- Job: the turning shell of a hub-motor drive wheel, 1,000 a year. Distances run outward from the tyre's inner face.
- Magnet ring, 112 mm across, bonded in from 11 to 33 mm. The standing windings, 95 mm across, reach 36.5 mm.
- Ball bearing 32 x 9 mm from 39.5 to 48.5 mm; its outer ring turns. The standing 15 mm axle ends at 48 mm.
- Bonded tyre: bore 130.06 mm from 4 to 40 mm, then 136.4 mm out to 46 mm.
- The inner cover carries the second bearing. Its flange meets the housing at 4 mm, its spigot, 112 mm across, reaches 7 mm, and six M4 screws on a 121 mm circle reach 12 mm.
- Load: 306 N on the tyre, 12 N m peak.
- A fixed wall stands at 58 mm. Water splashes from outside.

Both bearings have to line up although they sit in two pieces. I therefore turn rim and all bores in one chucking from 6061 aluminium, and let one bore of 112.06 mm take the magnet ring and the cover's spigot alike.

The magnets stop at a shoulder at 33 mm. Beyond it a 106 mm hollow leaves the windings 3 mm of air. The rim is 130 mm outside, so its wall is 9 mm and leaves about 2.5 mm on either side of the M4 threads. A 136 mm flange at 40 mm stops the tyre. At 12 N m the tyre's glue sees only 12,000 / (π × 130 × 36 × 65) = 0.013 MPa.

The bearing seat is 31.98 mm, tight for the turning ring, in a 44 mm boss. The boss is closed by 3.5 mm of metal, so no seal is needed on this side. A shallow relief keeps the end 1.5 mm off the axle. The boss ends at 53 mm, 5 mm from the wall.

CAD program (CadQuery, mm):

```python
"""Wheel housing."""

import math
import cadquery as cq

PITCH = {3: 0.5, 4: 0.7, 5: 0.8, 6: 1, 10: 1.5}
LEAD = 0.5  # lead-in chamfer
BEARING_OD, BEARING_W = 32, 9  # 6002
OUTER_BEARING_Z = 39.5
RELIEF_D = 26
RELIEF_DEEP = 1
RIM_D, RIM_FLANGE, RIM_START, RIM_END, RIM_LIP = 130, 136, 4, 43, 3
BOSS_D, BOSS_END = 44, 53
MAGNET_OD = 112
MAGNET_Z = 11
MAGNET_L = 22
GLUE_PLAY = 0.06
RING_PRESS = 0.02
HOLLOW_D = 106
COVER_PCD, COVER_SCREWS = 121, 6


def turned(profile):
    """A profile of (radius, z) points, revolved about z."""
    return cq.Workplane("XZ").polyline(profile).close().revolve(360, (0, 0), (0, 1))


def tapped(d, deep):
    """What drill and tap take out above z = 0: the thread, three pitches more, and the point."""
    core, end = (d - PITCH[d]) / 2, deep + 3 * PITCH[d]
    point = core / math.tan(math.radians(70))
    return turned([(0, 0), (d / 2, 0), (d / 2, deep), (core, deep), (core, end), (0, end + point)])


def housing_bore():
    seat, floor, shoulder = (MAGNET_OD + GLUE_PLAY) / 2, OUTER_BEARING_Z + BEARING_W, MAGNET_Z + MAGNET_L
    tight = (BEARING_OD - RING_PRESS) / 2
    return [(seat + LEAD, RIM_START), (seat, RIM_START + LEAD), (seat, shoulder), (HOLLOW_D / 2, shoulder), (HOLLOW_D / 2, OUTER_BEARING_Z),
            (tight + LEAD, OUTER_BEARING_Z), (tight, OUTER_BEARING_Z + LEAD), (tight, floor), (RELIEF_D / 2, floor), (RELIEF_D / 2, floor + RELIEF_DEEP)]


def housing_back():
    return [(BOSS_D / 2 - 2, BOSS_END), (BOSS_D / 2, BOSS_END - 2), (BOSS_D / 2, RIM_END), (RIM_FLANGE / 2, RIM_END), (RIM_FLANGE / 2, RIM_END - RIM_LIP)]


def housing_rim():
    return [(RIM_D / 2, RIM_END - RIM_LIP), (RIM_D / 2, RIM_START + LEAD), (RIM_D / 2 - LEAD, RIM_START)]


bore = housing_bore()
housing = turned([*bore, (0, bore[-1][1]), (0, BOSS_END), *housing_back(), *housing_rim()])

screw_hole = tapped(4, 10).val()
screw_holes = (
    cq.Workplane("XY", origin=(0, 0, RIM_START))
    .polarArray(COVER_PCD / 2, 0, 360, COVER_SCREWS)
    .eachpoint(lambda loc: screw_hole.moved(loc), useLocalCoordinates=True)
)

result = housing.cut(screw_holes)
```
